- 600 a year, for the rear of a robot's connector box.
- Closes part of the box and carries the encoder backup, so that cells can be changed while the plate beside it stays plugged in.
- Datum: middle of the box's rear face, y sideways, z up.
- Box: M5 threads at y −22 and −98, z ±80. Two 5 mm pins at y −22, z ±55 stand out 16 mm and must hold the lid while its screws are out.
- Limits: the next plate begins at y −15.5; the box's edge is at y −108.8 and z ±90.3.
- Circuit board: 56 × 72 mm, four holes on 48 × 64, on pressed-in standoffs of 4.2 mm.
- Two cells, 26 mm in diameter and 50 long, 55 g each, under a clamp with two M4 screws 72 mm apart.
- Coolant splash outside; a rubber gasket lies between lid and box.

Everything here fits on a flat plate, so I laser-cut it from 5 mm mild steel, tap it and powder-coat it. No tool is needed.

The plate is 91.5 × 180 mm and leaves 1 mm to its neighbour. Five millimetres gives the M4 clamp screws seven turns of thread without nuts, and gives the standoffs a press seat.

These six holes go right through the plate, inside the gasket, and coolant would creep in along a dry thread or press seat. So I have the standoffs pressed in with retaining compound, and the board and clamp screws put in with thread sealant, fresh on the clamp screws at each change of cells. It is a low-strength kind, so that the screws still come out with a hand key.

Board and cells sit one above the other on the line y −62: the board's centre at z 39, the clamp's at −38. Both then clear the screw columns at either side.

The pin holes are 5.5 mm, half a millimetre loose, so the lid slides along the pins by hand and hangs there until it is drawn off.

CAD program (CadQuery, mm):

```python
"""Battery lid. Comes off with cells and board, while the cabinet's cables stay plugged in.
Drawn flat: x here is the brief's y, y is its z, and z points out of the box, from the lid's inner face."""

import cadquery as cq

CLEARANCE = {5: 5.5}

PANEL_T = 5
BAR_Y = -16
PANEL_SIZE = (216, 180)
BOARD_AT = (-62, 39)
BOARD_HOLES = (48, 64)
CELL_AT = (-62, -38)
CELL_CLAMP_HOLES = 72

PANEL_SCREWS_AT = [(y, z) for y in (BAR_Y - 6, -98) for z in (80, -80)]
LID_PINS_AT = [(BAR_Y - 6, z) for z in (55, -55)]  # the battery lid hangs on two pins when its screws are out
# These six holes reach the wet side: standoffs go in with retaining compound, board and clamp screws with thread sealant
LID_CLAMP_TAPS = [(CELL_AT[0], CELL_AT[1] + s * CELL_CLAMP_HOLES / 2) for s in (-1, 1)]
LID_STANDOFFS = [
    (BOARD_AT[0] + u * BOARD_HOLES[0] / 2, BOARD_AT[1] + v * BOARD_HOLES[1] / 2)
    for u, v in ((1, 1), (-1, 1), (-1, -1), (1, -1))
]

inner, outer = BAR_Y - 0.5, -PANEL_SIZE[0] / 2

result = (
    cq.Workplane("XY", origin=((inner + outer) / 2, 0, 0))
    .box(inner - outer, PANEL_SIZE[1], PANEL_T, centered=(True, True, False))
    .edges("|Z")
    .fillet(4)
    .faces(">Z")
    .workplane(origin=(0, 0, 0))
    .pushPoints(PANEL_SCREWS_AT + LID_PINS_AT)
    .hole(CLEARANCE[5])
    .pushPoints(LID_CLAMP_TAPS)
    .hole(4)
    .pushPoints(LID_STANDOFFS)
    .hole(4.2)
)
```
